This is the body tube of an electric cylinder, 500 a year, in which a piston slides 350 mm on 39.8 mm wear rings that need a 40 H9 bore; two guide blocks, 8.06 mm wide and reaching 22.5 mm from the axis on the ±y sides, take 2.65 N m. The end parts are 53 mm square and 463 mm apart, each with a 40.96 mm spigot 3 mm long, four M6 screws on a 38 mm square entering up to 18 mm and pulling 1,500 N together, and a 3 mm dowel at x = 23.25 mm reaching 4 mm in (pressed in here at the front, free at the rear). On the −x face, three switches 4.2 wide, 4.8 high and 22 mm long must lie flush and clamp anywhere along it, one's 2.6 mm lead passing another, with leads leaving at the rear 6.25 to 12.25 mm off centre. An M5 breather with a 7.5 x 1.2 mm head sits flush there, 21 mm from the rear end.

Bore, guide grooves, switch slots and screw holes all run lengthwise, so one extruded section in 6063-T6 gives them together; 500 pieces use about 230 m a year.

The outside follows the 53 mm end parts. One broach sizes the bore and its two grooves, 8.2 mm wide and 23 mm from the axis, which leaves the blocks 0.14 mm of side play. Each face has two slots, 5 mm deep with a 4.5 mm mouth. Behind 1.5 mm lips they widen to 8.5 mm, more to the inner side, so a lead can pass a switch. About 2.1 mm of wall remains between groove and slot.

The screw ports are extruded at the M6 core size and tapped 20 mm deep at each end. Both ends are bored 41 mm for 4 mm to centre the spigots, and a 1 mm taper behind leads the wear rings into the bore. The breather's port is tapped M5 under an 8 mm recess.

The part in CadQuery (millimetres):

```python
"""Barrel."""

import cadquery as cq

SPARE = 8
MOTOR_L = 135
PLATE_L = 17
HOUSING_L = 50
BLOCK_L = 23
BARREL_L = 463
Z_PLATE = MOTOR_L
Z_HOUSING = Z_PLATE + PLATE_L
Z_BLOCK = Z_HOUSING + HOUSING_L
Z_BARREL = Z_BLOCK + BLOCK_L
LEAD_IN = 0.5
EDGE = 0.3
PITCH = {2: 0.4, 2.5: 0.45, 3: 0.5, 4: 0.7, 5: 0.8, 6: 1}  # ISO coarse
DOWEL_D = 3
DOWEL_HOLE = 4.1
DOWEL_FREE = DOWEL_D + 0.1  # the hole for a dowel's free end: the spigot centres the joint, and the dowel only clocks it
BODY = 53
CORNER = 5
BOLT_SQUARE, BOLT = 38, 6
BORE = 40  # H9
SEAT_D, SEAT_L, SEAT_TAPER, SPIGOT_L = 41, 4, 1, 3  # H8, bored in each end of the barrel for the spigots of block and cap
DOWEL_AT = ((BODY + BORE) / 4, 0)
SLOT_AT, SLOT_MOUTH = 11.5, 4.5  # switch slots, two a face
SLOT_W, SLOT_DEEP, SLOT_LIP = 6.5, 5, 1.5
SLOT_BAY = 2  # more room under the inner lip, where one switch's lead passes another switch
FLUTE_AT, FLUTE_W = 19, 3  # relief beside each corner
FLUTE_DEEP = 1
TRACK_W, TRACK_FLOOR = 8.2, 23  # two grooves in the bore for the guide blocks
DIE_R = 0.4
BARREL_TAP = 20
PORT = 5
PORT_SINK_D = 8
PORT_SINK = 1.2
THRUST_W = 14
SHOULDER_L = 2
Z_BEARING = Z_BLOCK + SHOULDER_L
Z_GLAND = Z_BEARING + THRUST_W
GLAND_L = Z_BARREL + SPIGOT_L - Z_GLAND
GLAND_COLLAR_D = 18
BUMPER_PLAY = 0.2
REAR_BUMPER = (30, GLAND_COLLAR_D + BUMPER_PLAY, 5)
Z_REAR_BUMPER = Z_GLAND + GLAND_L
NUT_FLANGE_T = 10
Z_PISTON = Z_REAR_BUMPER + REAR_BUMPER[2] + SPARE + NUT_FLANGE_T
PORT_AT = Z_PISTON - NUT_FLANGE_T / 2 - Z_BARREL  # over the nut's grease hole when the rod is retracted


def four(x, y):
    return [(x, y), (-y, x), (-x, -y), (y, -x)]


BOLT_SPOTS = four(BOLT_SQUARE / 2, BOLT_SQUARE / 2)


def turned(points):
    """A profile of (radius, z) points, revolved about Z."""
    return cq.Workplane("XZ").polyline(points).close().revolve(360, (0, 0, 0), (0, 1, 0))


def dowel_hole(d):
    r = d / 2
    return turned([(0, 0), (r + EDGE, 0), (r, -EDGE), (r, -DOWEL_HOLE), (0, -DOWEL_HOLE)])


def end_cuts(dowel):
    """Seat, bolt holes and dowel hole of one end, downward from z = 0."""
    r = SEAT_D / 2
    seat = turned([
        (0, 0),
        (r + LEAD_IN, 0),
        (r, -LEAD_IN),
        (r, -SEAT_L),
        (BORE - r, -SEAT_L - 2 * SEAT_TAPER),  # leads the wear rings into the bore
        (0, -SEAT_L - 2 * SEAT_TAPER),
    ])
    bolts = cq.Workplane("XY").pushPoints(BOLT_SPOTS).circle(BOLT / 2).extrude(-BARREL_TAP)
    return seat.union(bolts).union(dowel_hole(dowel).translate((*DOWEL_AT, 0)))


face, middle = BODY / 2, SLOT_AT - SLOT_BAY / 2
bay_x = face - (SLOT_LIP + SLOT_DEEP) / 2

# the bore and its two guide tracks
bore = (
    cq.Workplane("XY")
    .circle(BORE / 2)
    .extrude(BARREL_L)
    .union(cq.Workplane("XY").rect(TRACK_W, 2 * TRACK_FLOOR).extrude(BARREL_L))
    .edges("|Z")
    .filter(lambda e: abs(e.Center().y) > TRACK_W)
    .fillet(DIE_R)
)

# switch slots and flutes of one face
slots = (
    cq.Workplane("XY")
    .pushPoints([(face, SLOT_AT), (face, -SLOT_AT)])
    .rect(2 * SLOT_DEEP, SLOT_MOUTH)
    .extrude(BARREL_L)
    .pushPoints([(bay_x, middle), (bay_x, -middle)])
    .rect(SLOT_DEEP - SLOT_LIP, SLOT_W + SLOT_BAY)
    .extrude(BARREL_L)
    .pushPoints([(face, FLUTE_AT), (face, -FLUTE_AT)])
    .rect(2 * FLUTE_DEEP, FLUTE_W)
    .extrude(BARREL_L)
)

barrel = cq.Workplane("XY").rect(BODY, BODY).extrude(BARREL_L).edges("|Z").fillet(CORNER)
for angle in (0, 90, 180, 270):
    barrel = barrel.cut(slots.rotate((0, 0, 0), (0, 0, 1), angle))
barrel = (
    barrel.edges("|Z")
    .filter(lambda e: min(abs(e.Center().x), abs(e.Center().y)) < face - CORNER - 0.1)
    .fillet(DIE_R)
)

# screw ports, at the tap's core size
cores = cq.Workplane("XY").pushPoints(BOLT_SPOTS).circle((BOLT - PITCH[BOLT]) / 2).extrude(BARREL_L)
barrel = barrel.cut(bore).cut(cores)

barrel = barrel.cut(end_cuts(DOWEL_D).translate((0, 0, BARREL_L)))
barrel = barrel.cut(end_cuts(DOWEL_FREE).rotate((0, 0, 0), (1, 0, 0), 180))

port = (
    cq.Workplane("YZ", origin=(-face, 0, PORT_AT))
    .circle(PORT_SINK_D / 2)
    .extrude(PORT_SINK)
    .circle(PORT / 2)
    .extrude(BODY / 2)
)
barrel = barrel.cut(port)

result = barrel
```
